This sliding valve compares a pump's outlet pressure with a spring: below the set pressure it must vent the control port to the drain, and above it feed that port with outlet oil. It works in a 6 mm bore in an iron body, where, from the centre of the 4 mm control port, a 4 mm pressure port lies 13 mm behind and a 4 mm drain port 11 mm ahead; the bore runs from 24 mm behind, where a 9 mm room 6 mm long ends at a plug, to 19 mm ahead, where a spring button with a 4 mm hole, 3 mm thick, rests on the floor of the spring's chamber. Outlet pressure, at most 210 bar, must reach the rear end damped and the spring's chamber must drain; the spring has 55 N/mm, the oil is mineral at 0 to 60 °C, and 1,500 are needed a year.

At 160 bar the oil pushes on the 6 mm end with 16 MPa x 28.1 mm² = 450 N, which a small spring can balance. The spool is turned from 16MnCr5, hardened and ground to 5.985 mm, as only its 0.015 mm clearance seals.

The control land is 4 mm long, the width of its port. At rest it leaves 0.6 mm open to the drain. After 0.6 mm of travel it just covers the port, and any further movement lets pressure in. An 8 mm head ends the travel at 1.6 mm. At rest the head is 0.6 mm clear of the plug, so the button alone sets the position.

Necks of 4.5 mm beside the land carry the oil; at 210 bar they see 590 N / 15.9 mm² = 37 MPa. A flat only 0.24 mm deep leads outlet oil to the rear end and damps the movement. It runs on through the head, still 2.75 mm from the axis. At full travel, some 20 bar above the set pressure, the head's face lies on the bore's mouth, and the flat keeps a gap 0.25 mm deep open there; if it stopped short of the head, oil trapped behind could hold the spool forward after the outlet pressure has fallen.

A deeper flat at the front drains the spring's chamber, and a 3.94 mm tip centres the button. At rest the button covers the bore's end, all but its own 4 mm hole. A flat more than 2 mm from the axis, or one that ended at the tip, would leave the chamber shut, and pressure trapped there would add to the spring's force. So this flat lies 1.5 mm from the axis and runs on through the tip, which keeps a gap 0.5 mm deep in the button's hole open to the drain. It starts where the front neck ends, so the neck keeps its full 15.9 mm².

The model, in FreeCAD:

```python
"""Spool. Its axis is z; z = 0 is the body's rear face, 38 mm behind the control port's centre, and +z points ahead, to the spring."""

import FreeCAD as App
import Part
from FreeCAD import Vector

PLAY = 0.03
PORT_P = 25
PORT_A = 38
PORT_T = 49
PILOT_HOLE = 4
PLUG_L = 8
COLLAR_ROOM = 14
SPOOL_D, SPOOL_NECK, SPOOL_LIFT, SPOOL_NEUTRAL = 6, 4.5, 1.6, 0.6
SPOOL_AT = PLUG_L + 0.6
SPOOL_END = 57
BUTTON_T = 3


def relief(d, start, width, depth):
    """What a groove takes from a diameter."""
    ring = Part.makeCylinder(d, width, Vector(0, 0, start))
    return ring.cut(Part.makeCylinder(d / 2 - depth, width, Vector(0, 0, start)))


SPOOL_HEAD, SPOOL_TIP, HEAD_END = 8, 4, COLLAR_ROOM - SPOOL_LIFT
LAND_AT = PORT_A - PILOT_HOLE / 2 - SPOOL_NEUTRAL  # lifted so far, the land just covers the control port
SPOOL_NECKS = [(PORT_P - PILOT_HOLE, LAND_AT), (LAND_AT + PILOT_HOLE, PORT_T + PILOT_HOLE / 2 + 1)]
BALANCE_GROOVE, HEAD_RELIEF = (LAND_AT + PILOT_HOLE / 2 - 0.3, 0.6, 0.3), (HEAD_END, 1.5, 0.4)  # start, width, depth
# (start, end, distance from the axis): the first flat runs through the head, so that no oil is trapped behind it at full travel;
# the last runs from the neck through the tip, so that the button's hole drains the spring's chamber even at rest
SPOOL_FLATS = [(SPOOL_AT, PORT_P, 2.75), (SPOOL_NECKS[-1][1], SPOOL_END + BUTTON_T, 1.5)]

r = (SPOOL_D - 0.015) / 2
head = Part.makeCylinder(SPOOL_HEAD / 2, HEAD_END - SPOOL_AT, Vector(0, 0, SPOOL_AT))
body = Part.makeCylinder(r, SPOOL_END - HEAD_END, Vector(0, 0, HEAD_END))
tip = Part.makeCylinder(SPOOL_TIP / 2 - PLAY, BUTTON_T, Vector(0, 0, SPOOL_END))
spool = head.multiFuse([body, tip])

for groove in (HEAD_RELIEF, BALANCE_GROOVE, *[(start, end - start, (SPOOL_D - SPOOL_NECK) / 2) for start, end in SPOOL_NECKS]):
    spool = spool.cut(relief(SPOOL_D, *groove))
for start, end, height in SPOOL_FLATS:
    spool = spool.cut(Part.makeBox(SPOOL_D, SPOOL_D, end - start, Vector(-SPOOL_D / 2, height, start)))

result = spool.removeSplitter()
Part.show(result)
```
